Two bonded shells close a survey drone's pod, meeting on its upright centre plane; design the right one, 120 a year. Measure x outward from that plane, y aft from the rotors' midpoint, z up from the ground, in mm. It runs from a 12 mm pitot holder (y -552, z 184) to a firewall ending at y 358, and encloses packs (x to 59, y -368 to -183, z 157 to 243), 4.5 mm leads at x 80 and a lens ending at z 128. At x 102 it meets the wing root, 299 long, where these pass (y, z): 24 mm tube (-66, 267), 14 mm tube (36, 263.5), 30 × 15.8 plug (4, 265), M5 lock (-24, 267). On top, hatches span y -469 to -139 and -85 to 238, up to 75 out. Below come a 60 mm camera port (y -14), cooling openings (y 141, 313) and M4 gear screws (x 7; y -150, -116, 190, 224). A 6.35 mm antenna socket sits at y 218, z 197. Wing tubes and frames take most flight loads, but ahead of the frame at y -108 the two shells carry the packs, 3.6 kg in all, at up to 4 g; the shell also sees air, sun and knocks.

Wing tubes and frames carry most of the flight loads, but the packs hang on the two shells ahead of the frame at y -108. At 4 g they weigh 3.6 × 9.81 × 4 = 141 N, 168 mm ahead of it, which makes 24 N m. Open under the hatch, the two shells have a section modulus of some 15 000 mm³, so they see under 2 MPa, against about 40 for ASA. Beyond that the shell has to keep its shape, shed knocks and stand the sun. ASA sheet does that, and at 120 a year vacuum forming needs only a pattern.

The seam on the centre plane sets the forming direction. Crown and belly lean in 3° from it, so the shell leaves its pattern. The wall is 1.2 mm, and the rim stands 0.08 mm back from the plane so that the halves never meet early. Forming stretches the sheet: 180 mm of it, from belly to crown, becomes about 310 mm round the pod's side. A mean wall of 1.2 mm therefore takes sheet of about 2 mm (1.2 × 310 / 180 = 2.1), and the shoulder's corners come out thinner.

The pod is 90 mm wide on this side, which leaves room outside the leads at x 80. The belly lies at z 121, 7 mm below the lens. A shoulder swells out to x 102 and ends in a flat wall for the wing root. Its holes are 24.6 and 14.6 mm for the tubes, 31.6 × 17.4 mm for the plug and 7 mm for the lock. The router cuts these, the hatch openings and half of each opening on the centreline after forming.

CAD program (build123d, mm):

```python
"""Right pod shell. It is drawn as its left twin and mirrored at the end, so the brief's outward x is negative in the result."""

import math
from bisect import bisect
from functools import cache
from itertools import accumulate
from build123d import *

SEAM = 0.08  # each rim stands back this far from its parting
SKIRT = 6  # a pattern runs on this far below its parting
DRAFT = math.tan(math.radians(3))  # each shell leans away from its parting, so that it leaves its pattern
M4_CLEAR = 4.5
POD_WALL = 1.2
POD = [  # y, half width, belly, crown, widest line, fullness below and above it
    (-552, 9, 175, 193, 184, 2, 2), (-535, 21, 162, 212, 187, 2, 2), (-505, 37, 146, 236, 191, 2.1, 2.1),
    (-460, 54, 133, 260, 196, 2.3, 2.2), (-390, 72, 123, 282, 202, 2.6, 2.4), (-290, 84, 121, 295, 205, 2.8, 2.7),
    (-180, 90, 121, 300, 205, 2.8, 3.3), (-80, 90, 121, 301, 205, 2.8, 4.6), (10, 90, 121, 297, 205, 2.8, 4.8),
    (100, 90, 121, 284, 205, 2.8, 4), (220, 71, 139, 260, 203, 2.5, 2.9), (300, 49, 156, 244, 202, 2.2, 2.3),
    (358, 29, 173, 231, 202, 2, 2)]
NOSE_Y, TAIL_END_Y = POD[0][0], POD[-1][0]
BELLY_Z = POD[7][2]
FRONT_HATCH = [(0, -469), (24, -464), (43, -446), (57, -414), (68, -360), (74, -290), (75, -220), (72, -139)]
REAR_HATCH = [(0, 238), (25, 237), (46, 229), (59, 196), (70, 130), (73, 50), (73, -20), (70, -85)]
FRONT_HATCH_CORNER, REAR_HATCH_CORNER = 22, 10
INLET_Y, INLET = 141, (44, 40)
VENT_Y, VENT = 313, (48, 50)  # in the belly: lets the cooling air out, and a key in to the cruise motor's screws
WHIP_Y = 218
WHIP_Z = 197
SHELF_Z = 212
CAMERA_Y = -14
CAMERA_PORT = 60
GEAR_Y = {"front": -133, "rear": 207}
GEAR_SCREWS = (14, 34)
SPAN, ROOT_X, WING_Z = 2500, 102, 258
ROOT_TRAIL_Y = 121
LEAD = [(60, -183), (250, -161), (400, -142), (550, -122), (700, -100), (850, -73), (970, -47), (1070, -18), (1140, 8),
        (1190, 36), (1220, 61), (1238, 87), (1247, 110), (SPAN / 2, 124)]  # x, y of the leading edge
FOIL_AT = (0, 0.4, 1.25, 2.5, 5, 10, 20, 30, 40, 50, 60, 70, 80, 90, 100)  # per cent of the chord
WING_UPPER = (0, 1.2, 2.2, 3.2, 4.7, 6.7, 8.8, 9.5, 9.3, 8.5, 7.1, 5.4, 3.6, 1.8, 0)
WING_LOWER = (0, 0.9, 1.5, 2, 2.5, 2.9, 3, 2.8, 2.4, 2, 1.6, 1.2, 0.8, 0.4, 0)
MAIN_JOINER, REAR_JOINER = (-66, 9, 22), (36, 5.5, 12)  # y, z, diameter; each slides in a sleeve 2 larger
LOCK_AT = (-24, 9)
PLUG_Y = 4
ROOT_PLUG_Z = 7
PLUG = (15.8, 30, 18)


def between(rows, at):
    """The row at a place between the given ones, on curves that never overshoot them."""
    k = min(max(bisect([r[0] for r in rows], at) - 1, 0), len(rows) - 2)
    step = rows[k + 1][0] - rows[k][0]
    t, values = (at - rows[k][0]) / step, []
    for i in range(1, len(rows[0])):
        rates = [(b[i] - a[i]) / (b[0] - a[0]) for a, b in zip(rows, rows[1:])]
        pairs = (rates[max(k - 1, 0)], rates[k]), (rates[k], rates[min(k + 1, len(rates) - 1)])
        p, q = (2 * a * b / (a + b) if a * b > 0 else 0 for a, b in pairs)
        if not 0 <= t <= 1:
            values.append(rows[k][i] + rates[k] * step * t)
            continue
        values.append((1 + 2 * t) * (1 - t) ** 2 * rows[k][i] + t * t * (3 - 2 * t) * rows[k + 1][i] + step * t * (1 - t) * ((1 - t) * p - t * q))
    return values


def stations(rows, longest):
    """The rows' places, with more between them where they lie far apart."""
    places = [rows[0][0]]
    for a, b in zip(rows, rows[1:]):
        count = math.ceil((b[0] - a[0]) / longest)
        places += [a[0] + (b[0] - a[0]) * (i + 1) / count for i in range(count)]
    return places


def inset_by(rows, at, wall):
    """How far each size of a row moves in for that wall: further where the outline slopes."""
    return [wall * math.hypot(1, (b - a) / 2) for a, b in zip(between(rows, at - 1), between(rows, at + 1))]


def quarter(depth, half, fullness, start, count=9):
    """Evenly spaced points (height, across) on a quarter section with draft, from the height start up to its crown."""
    fine = [(start, half - DRAFT * start)] if start < 0 else []
    for k in range(201):
        turn = k * math.pi / 400
        height = depth * math.sin(turn) ** (2 / fullness)
        fine.append((height, (half - DRAFT * height) * (math.cos(turn) ** (2 / fullness) if k < 200 else 0)))
    run = [0, *accumulate(math.dist(a, b) for a, b in zip(fine, fine[1:]))]
    points = []
    for k in range(count):
        i = bisect(run, s := run[-1] * k / count) - 1
        points.append(tuple(a + (b - a) * (s - run[i]) / (run[i + 1] - run[i]) for a, b in zip(fine[i], fine[i + 1])))
    return [*points, fine[-1]]


def arch(points):
    """A closed section: a smooth curve through the points, and its chord."""
    curve = Edge.make_spline([Vector(p) for p in points], parameters=list(range(len(points))))
    return Wire([curve, Edge.make_line(points[-1], points[0])])


def pod_points(y, wall, start=-SKIRT):
    """(x, z) round the left side of the pod, from the belly to the crown."""
    half, belly, crown, mid, below, above = between(POD, y)
    in_half, in_belly, in_crown = inset_by(POD, y, wall)[:3]
    lower = quarter(half - in_half, mid - belly - in_belly, below, start)
    upper = quarter(half - in_half, crown - mid - in_crown, above, start)
    return [(x, mid - v) for x, v in lower] + [(x, mid + v) for x, v in upper[-2::-1]]


@cache
def pod_side(wall):
    """The pod's left side, so far inside its skin. It runs on past nose and firewall."""
    places = [NOSE_Y - 3, *stations(POD, 31)[1:-1], TAIL_END_Y + 8]
    return Solid.make_loft([arch([(x, y, z) for x, z in pod_points(y, wall)]) for y in places])


def foil(heights, lead, trail, edge, wall=0.0, lean=1.0):
    """(y, z) along one side of an aerofoil, so far inside its skin. Behind, it is a straight wedge."""
    chord, points = trail - lead, []
    for k, (at, height) in enumerate(zip(FOIL_AT, heights)):
        a, b = max(k - 1, 0), min(k + 1, len(FOIL_AT) - 1)
        slope = math.atan2(heights[b] - heights[a], FOIL_AT[b] - FOIL_AT[a]) if k else math.pi / 2
        points.append((lead + chord * at / 100 + wall * lean * math.sin(slope), chord * height / 100 + edge * min(at / 30, 1) - wall * math.cos(slope)))
    return points


def lead_y(x):
    return between(LEAD, x)[0]


def shoulder_section(x, wall):
    """The wing's root fairing on the pod; it swells toward the pod, most below."""
    swell = (ROOT_X - x) / 50
    lead, trail = lead_y(ROOT_X) - 8 * swell, ROOT_TRAIL_Y - 2 + 10 * swell
    upper = foil(tuple(h * (1 + 0.06 * swell) for h in WING_UPPER), lead, trail, 2.2 + 1.5 * swell, wall)
    lower = foil(tuple(h * (1 + 0.8 * swell) for h in WING_LOWER), lead, trail, 2.8 + 6 * swell, wall)
    line = [Vector(x, y, WING_Z - z) for y, z in lower[:0:-1]] + [Vector(x, y, WING_Z + z) for y, z in upper]
    steps = [at + 3 * min(at, 10) ** 0.5 for at in FOIL_AT]
    heel = (line[0] + line[-1]) / 2 + Vector(0, 0.4 * (line[-1].Z - line[0].Z), 0)
    return Wire([Edge.make_spline(line, parameters=[-s for s in steps[:0:-1]] + steps), Edge.make_three_point_arc(line[-1], heel, line[0])])


@cache
def shoulder(wall):
    """Its edge toward the wing is bevelled."""
    bevel = 1.2 if wall else 2
    sections = (55, wall), (ROOT_X - wall - bevel, wall), (ROOT_X - wall, wall + bevel * 0.55)
    return Solid.make_loft([shoulder_section(*s) for s in sections], ruled=True)


def hatch_outline(half, corner, grow=0.0):
    """A hatch in plan: round at its far end, square with two rounded corners toward the other hatch."""
    with BuildSketch() as outline:
        with BuildLine():
            Spline(*half[::-1], *((-x, y) for x, y in half[1:]))
            Line(half[-1], (-half[-1][0], half[-1][1]))
        make_face()
        fillet(outline.vertices(), corner)
        if grow:
            offset(amount=grow)
    return outline.sketch


def skin_frame(body, start, way):
    """A frame on a body's skin where a line from start meets it, with z pointing out."""
    point, normal = min(body.find_intersection_points(Axis(start, way)), key=lambda hit: (hit[0] - Vector(start)).length)
    return Plane(point, z_dir=normal).location


def hatch_plan(front, grow=0.0):
    return hatch_outline(FRONT_HATCH, FRONT_HATCH_CORNER, grow) if front else hatch_outline(REAR_HATCH, REAR_HATCH_CORNER, grow)


@cache
def whip_seat():
    """On the left side; the whip stands at its mirror image."""
    return skin_frame(pod_side(0), (200, WHIP_Y, WHIP_Z), (-1, 0, 0))


def root_holes(play):
    """What passes through a wing's root, seen from the side about the chord plane."""
    with BuildSketch() as holes:
        for y, z, d in (MAIN_JOINER, REAR_JOINER):
            with Locations((y, z)):
                Circle((d + 2 + play) / 2)
        with Locations((PLUG_Y, ROOT_PLUG_Z)):
            Rectangle(PLUG[1] + play, PLUG[0] + play)
    return holes.sketch


def shoulder_holes():
    with BuildSketch() as holes:
        add(root_holes(0.6))
        with Locations((PLUG_Y, ROOT_PLUG_Z)):
            RectangleRounded(PLUG[1] + 1.6, PLUG[0] + 1.6, 1.6)
        with Locations(LOCK_AT):
            Circle(3.5)
    return holes.sketch


def gear_holes():
    return [(GEAR_SCREWS[0] / 2, y + side * GEAR_SCREWS[1] / 2) for y in GEAR_Y.values() for side in (-1, 1)]


def belly_opening(y, size):
    with BuildSketch() as opening:
        with Locations((0, y)):
            RectangleRounded(*size, 9)
    return opening.sketch


@cache
def pod_shell():
    with BuildPart() as shell:
        add(pod_side(0))
        add(shoulder(0))
        split(bisect_by=Plane.YZ.offset(SEAM))
        split(bisect_by=Plane.XZ.offset(-NOSE_Y), keep=Keep.BOTTOM)
        split(bisect_by=Plane.XZ.offset(-TAIL_END_Y))
        add(pod_side(POD_WALL), mode=Mode.SUBTRACT)
        add(shoulder(POD_WALL), mode=Mode.SUBTRACT)
        with BuildSketch(Plane.XY.offset(SHELF_Z)):
            add([hatch_plan(True), hatch_plan(False)])
        extrude(amount=100, mode=Mode.SUBTRACT)
        with BuildSketch(Plane.YZ.offset(ROOT_X - 4)):
            with Locations((0, WING_Z)):
                add(shoulder_holes())
        extrude(amount=6, mode=Mode.SUBTRACT)
        with BuildSketch(Plane.XY.offset(BELLY_Z - 5)):
            with Locations((0, CAMERA_Y)):
                Circle(CAMERA_PORT / 2)
            with Locations(*gear_holes()):
                Circle(M4_CLEAR / 2)
            add([belly_opening(INLET_Y, INLET), belly_opening(VENT_Y, VENT)])
        extrude(amount=70, mode=Mode.SUBTRACT)
    return shell.part


with BuildPart() as shell:
    add(pod_shell())
    with Locations(whip_seat()):
        Cylinder(3.25, 8, mode=Mode.SUBTRACT)  # SMA bulkhead socket, 1/4-36

result = mirror(shell.part, Plane.YZ)
```
